- Stiffens the border of a fuel cell membrane on its hydrogen side and carries a silicone seal bead. 132,000 a year.
- Datum: cell centre; x across, y down.
- It is bonded to the membrane's edge film. From there to the graphite plate there is 0.175 mm, and it must never become a hard stop.
- Behind the membrane lie open air channels, 2.5 wide, which the border has to bridge under the bead's push.
- The bead is 1.7 wide. Its centre line follows the plate's outline, 3.3 inside it, along the long sides.
- Plate outline: 304 x 68 with ears 20 x 31 at (+x, +y) and (−x, −y). Its flat face ends 0.43 inside that.
- A carbon paper, 293 x 55, fills the middle and must not be trapped.
- Hydrogen openings, 5 x 17, at (−157, −18.5) and (157, 18.5).
- Dowels, 3 thick, at (−166.5, −26) and (166.5, 11).
- The bead is moulded on at 150 °C. In service: wet hydrogen at up to 75 °C.

Only a thin film fits into 0.175 mm. I take 0.1 mm of heat-stabilised polyimide with 0.025 mm of hot-melt adhesive, which leaves 0.05 mm to the plate, so the clamp load stays on the paper. Polyimide bears the 150 °C of the bead's mould and is stiff enough to span the air channels.

The bead goes onto the bare strip first and the adhesive onto the back afterwards. A matched metal die then cuts outline, window and holes cold in one stroke, so the heat of moulding can't move the dowel holes.

The outline lies 0.6 mm inside the plate's, within its flat face. The window, 294 x 56 mm, clears the paper by 0.5 mm. Along the long sides that leaves a border 5.4 mm wide with the bead in its middle.

One dowel hole is round, 3.2 mm. The other is a slot 3.7 mm long, which takes up errors in the span of 333 mm.

The part in build123d (millimetres):

```python
"""Anode frame. It stiffens the border. Its adhesive lies on the membrane at z = 0; the anode seal stands on the bare film on top."""

from build123d import *

CELL_W, CELL_H, CELL_R = 304, 68, 6
EAR_W, EAR_H, EAR_ROOT_R = 20, 31, 5
PORT_X, PORT_Y = 157, (CELL_H - EAR_H) / 2
PORT_W = 5
PORT_H = 17
PORT_R = 1.5
DOWEL_X, DOWEL_RISE = 166.5, 7.5  # both lie over their ears' middle, so that no layer goes on turned round
DOWEL_HOLE = 3.2
DOWEL_SLOT = 3.7
FILM_T = 0.1  # of the frames; the beads are moulded onto it while it is a bare, uncut strip
ADHESIVE_T = 0.025  # polyolefin hot melt, rolled onto the other face once the beads are cured
FRAME_T = FILM_T + ADHESIVE_T
ACTIVE_W, ACTIVE_H, ACTIVE_R = 290, 52, 2  # 151 cm2
PAPER_LAP, PAPER_GAP = 1.5, 0.5  # the paper lies over the edge film, and clear of the frame's window
FRAME_INSET = 0.6  # the films end at the foot of the plates' ridged edges
MANIFOLDS = [(-PORT_X, PORT_Y), (PORT_X, -PORT_Y)]  # the inlet is high, the outlet low, so that water drains
PORTS = [(x, -up) for x, up in MANIFOLDS]  # the same on a plate
DOWELS = [(-DOWEL_X, DOWEL_RISE + PORT_Y), (DOWEL_X, DOWEL_RISE - PORT_Y)]


def rounded_polygon(corners):
    """A polygon from corners (x, y, radius), counter-clockwise."""
    with BuildSketch() as polygon:
        Polygon([(x, y) for x, y, _ in corners], align=None)
        for x, y, radius in corners:
            if radius:
                fillet(polygon.vertices().sort_by_distance((x, y, 0))[0], radius)
    return polygon.sketch


def rounded_rectangle(width, height, radius):
    with BuildSketch() as outline:
        RectangleRounded(width, height, radius)
    return outline.sketch


def cell_corners(inset=0.0, hand=1, corner=None, ear_w=EAR_W):
    """The cell's outline, drawn in by inset; hand = -1 mirrors it top to bottom."""
    side, ear = CELL_W / 2 - inset, CELL_W / 2 + ear_w - inset
    top, root = CELL_H / 2 - inset, CELL_H / 2 - EAR_H + inset
    radius = corner or CELL_R - inset
    half = [(side, root, EAR_ROOT_R + inset), (ear, root, radius), (ear, top, radius), (-side, top, radius)]
    return [(way * x, way * hand * y, r) for way in (1, -1) for x, y, r in half][::hand]


def cell_outline(inset=0.0, hand=1, corner=None, ear_w=EAR_W):
    return rounded_polygon(cell_corners(inset, hand, corner, ear_w))


def port_outline():
    return rounded_rectangle(PORT_W, PORT_H, PORT_R)


def active_outline(offset=0.0):
    return rounded_rectangle(ACTIVE_W + 2 * offset, ACTIVE_H + 2 * offset, ACTIVE_R + offset)


def dowel_holes(slot=DOWEL_SLOT, hand=1, offset=0.0):
    """A slot in the inlet's ear and a round hole in the outlet's."""
    inlet, outlet = [(x, -hand * up) for x, up in DOWELS]
    with BuildSketch() as holes:
        with Locations(inlet):
            SlotOverall(slot + 2 * offset, DOWEL_HOLE + 2 * offset)
        with Locations(outlet):
            Circle(DOWEL_HOLE / 2 + offset)
    return holes.sketch


def film_outline():
    with BuildSketch() as film:
        add(cell_outline(FRAME_INSET))
        add(dowel_holes(), mode=Mode.SUBTRACT)
        with Locations(PORTS):
            add(port_outline(), mode=Mode.SUBTRACT)
    return film.sketch


with BuildPart() as frame:
    with BuildSketch():
        add(film_outline())
        add(active_outline(PAPER_LAP + PAPER_GAP), mode=Mode.SUBTRACT)
    extrude(amount=FRAME_T)

result = frame.part
```
